A formed plastic cover closes the end of a robot's base and must come off by hand, without tools. Behind it, four steel posts of 12.7 mm diameter end in one upright plane, at 62 mm either side of the middle and at two heights 60 mm apart. Each end has a 0.5 mm chamfer and an M6 tapped hole in its middle. The cover's inner face curves both ways and lies 40 to 53 mm beyond the post ends, around and between the posts. Design the part that is bonded to the cover and locates and holds it on the posts through four magnets, 12 mm across and 3 thick. It only sees hand pulls and the odd knock. Both ends of the robot use it, so 100 a year.

Four separate sockets would have to be glued to a curved face in exactly the right places. One piece that holds all four at the posts' spacing removes that problem, so I join them with a rectangular frame of 4 mm webs.

The back must follow a face curved in two directions, and at 100 a year sintered PA12 gives that without a tool. I leave 0.2 mm for glue. The sockets are 22 mm round and run right back to the cover, so a knock travels straight into the posts.

Each bore is 13.3 mm and takes the last 9 mm of its post. That leaves 0.3 mm all round, and a 1 mm lead-in helps the cover find the posts blind. At the bottom a 12.2 mm pocket, 3 mm deep, holds the magnet flush, so it meets the steel face to face. The post's tapped hole and chamfer leave 79 of the magnet's 113 mm² in contact, so it pulls less than its catalogue figure.

CAD program (CadQuery, mm):

```python
"""End carrier, drawn in its place at the robot's rear: y runs from the robot's middle out through the cover, z up from the floor, and the posts end at y = 293."""

import math
import cadquery as cq

BOND = 0.2  # glue line behind the covers
BASE_ROWS = [(20, 235, 200, 337), (110, 243.5, 207, 347), (200, 246.5, 209, 350), (300, 243.5, 207, 346), (400, 232, 201, 332)]  # z, half width, end of the flat side, half length
CORNER_R = 75
COVER_T = 3
BULKHEAD_Y = 165
POST_D = 12.7
POST_L = 128
END_POSTS = [(s * 62, z) for s in (1, -1) for z in (255, 315)]
SOCKET_D, SOCKET_DEEP, MAGNET_D, MAGNET_T = 22, 9, 12, 3


def base_plan(z, half, flat, nose, inset=0):
    """The base from above: flat sides, round corners and an arc at each end."""
    reach, rise = half - CORNER_R, nose - flat
    arc = (reach ** 2 + rise ** 2 - CORNER_R ** 2) / (2 * (rise - CORNER_R))
    sweep = math.asin(reach / (arc - CORNER_R))
    start, middle, end = [
        (reach + (CORNER_R - inset) * math.sin(a), flat + (CORNER_R - inset) * math.cos(a))
        for a in (math.pi / 2, (sweep + math.pi / 2) / 2, sweep)
    ]
    plan = cq.Workplane("XY", origin=(0, 0, z)).moveTo(start[0], -flat)
    for s in (1, -1):
        plan = (
            plan.lineTo(s * start[0], s * start[1])
            .threePointArc((s * middle[0], s * middle[1]), (s * end[0], s * end[1]))
            .threePointArc((0, s * (nose - inset)), (-s * end[0], s * end[1]))
            .threePointArc((-s * middle[0], s * middle[1]), (-s * start[0], s * start[1]))
        )
    return plan.close().val()


def base_skin(inset=0):
    """The solid under the white covers' outer face, or under a face that far inside it."""
    return cq.Workplane(obj=cq.Solid.makeLoft([base_plan(*row, inset) for row in BASE_ROWS]))


def magnet_socket():
    """The cutter of a socket for a post's tip, with a magnet's pocket at its bottom; its mouth is at the origin and it runs along y."""
    post_r, magnet_r = (POST_D + 0.6) / 2, (MAGNET_D + BOND) / 2
    bottom = SOCKET_DEEP + MAGNET_T
    return (
        cq.Workplane("XY")
        .polyline([
            (0, 0), (post_r + 1, 0), (post_r, 1), (post_r, SOCKET_DEEP),
            (magnet_r, SOCKET_DEEP), (magnet_r, bottom), (0, bottom),
        ])
        .close()
        .revolve(360, (0, 0), (0, 1))
    )


mouth = BULKHEAD_Y + POST_L - SOCKET_DEEP
(x, low), (_, high) = END_POSTS[:2]

frame = (
    cq.Workplane("XZ", origin=(0, mouth + 16, (low + high) / 2))
    .rect(2 * (x + 2), high - low + 4)
    .rect(2 * (x - 2), high - low - 4)
    .extrude(-(360 - mouth - 16))
)
sockets = (
    cq.Workplane("XZ", origin=(0, mouth, 0))
    .pushPoints(END_POSTS)
    .circle(SOCKET_D / 2)
    .extrude(-70)
)
carrier = frame.union(sockets).intersect(base_skin(COVER_T + BOND))
for post_x, post_z in END_POSTS:
    carrier = carrier.cut(magnet_socket().translate((post_x, mouth, post_z)))

result = carrier
```
